A floor track for a robot has a welded bed, and this is one of its two long members; we need 120 a year. It runs between two end plates 5,960 mm apart and stands on feet at 780 mm pitch. A rail pad 70 mm wide is welded along the middle of its top, and cross members to its inner side. One of the two members also has rack seats welded to its outer side, and on it two switch cams are screwed to the top, 49.5 mm outward of the middle line, with M6 screws at 2,783 and 2,383 mm left and 2,163 and 2,563 mm right of mid-length. The worst load is 35 kN midway between two feet, where it may sag 0.1 mm. After welding, the whole bed is stress relieved and milled.

Sag decides the section, since the rail follows whatever this member does. A 200 x 150 x 10 rectangular tube has a second moment of 34.3 million mm⁴. Under 35 kN over 780 mm it bends by 35,000 x 780³ / (48 x 210,000 x 34.3 million) = 0.048 mm. The span is short for such a deep tube, so shear counts too: with 3,800 mm² in the two upright walls it adds 35,000 x 780 / (4 x 81,000 x 3,800) = 0.022 mm. The sag is 0.070 mm in all, within the limit of 0.1 mm.

A closed tube also resists the twist from a rack on one side, and gives flat faces on all sides for welding. S355 tube is sawn to 5,960 mm and needs no other shaping than four tapped holes.

The 10 mm top wall is thick enough to tap M6 straight through, ten threads deep, so the cams need no welded bosses. All four holes are in every beam, though only one beam of the pair carries cams. That keeps both beams one piece with one drilling jig; the spare holes do no harm.

The model, in CadQuery:

```python
"""Side beam."""

import cadquery as cq


def row(count, pitch):
    """Evenly spaced places about zero."""
    return [(k - (count - 1) / 2) * pitch for k in range(count)]


BED_L, GAUGE = 6000, 750
BEAM_W = 150
BEAM_H = 200
BEAM_WALL = 10
BEAM_R = 20
END_T = 20
INNER, RAIL_Y = BED_L / 2 - END_T, GAUGE / 2
CARRIAGE_X = -2470
DECK_L = 940
SADDLE_L = 800
SADDLE_X = CARRIAGE_X + (DECK_L - SADDLE_L) / 2
STROKE = 4800
SWITCH_XS = (-320, 100)
CAM_L = 530
CAM_Y = 424.5
CAM_HOLES = row(2, 400)
CAM_CLEAR = 18
CAM_XS = (SADDLE_X + SWITCH_XS[1] - CAM_CLEAR - CAM_L / 2, SADDLE_X + SWITCH_XS[0] + STROKE + CAM_CLEAR + CAM_L / 2)


def tube(size, wall, radius, length):
    outer = cq.Workplane("XY").box(length, *size).edges("|X").fillet(radius)
    inner = (
        cq.Workplane("XY")
        .box(length, size[0] - 2 * wall, size[1] - 2 * wall)
        .edges("|X")
        .fillet(radius - wall)
    )
    return outer.cut(inner)


BEAM_TAPS = [(x + u, CAM_Y - RAIL_Y) for x in CAM_XS for u in CAM_HOLES]  # for the cams; in the beam without cams they stay empty

beam = (
    tube((BEAM_W, BEAM_H), BEAM_WALL, BEAM_R, 2 * INNER)
    .copyWorkplane(cq.Workplane("XY", origin=(0, 0, BEAM_H / 2)))
    .pushPoints(BEAM_TAPS)
    .hole(6, BEAM_WALL)
)

result = beam
```
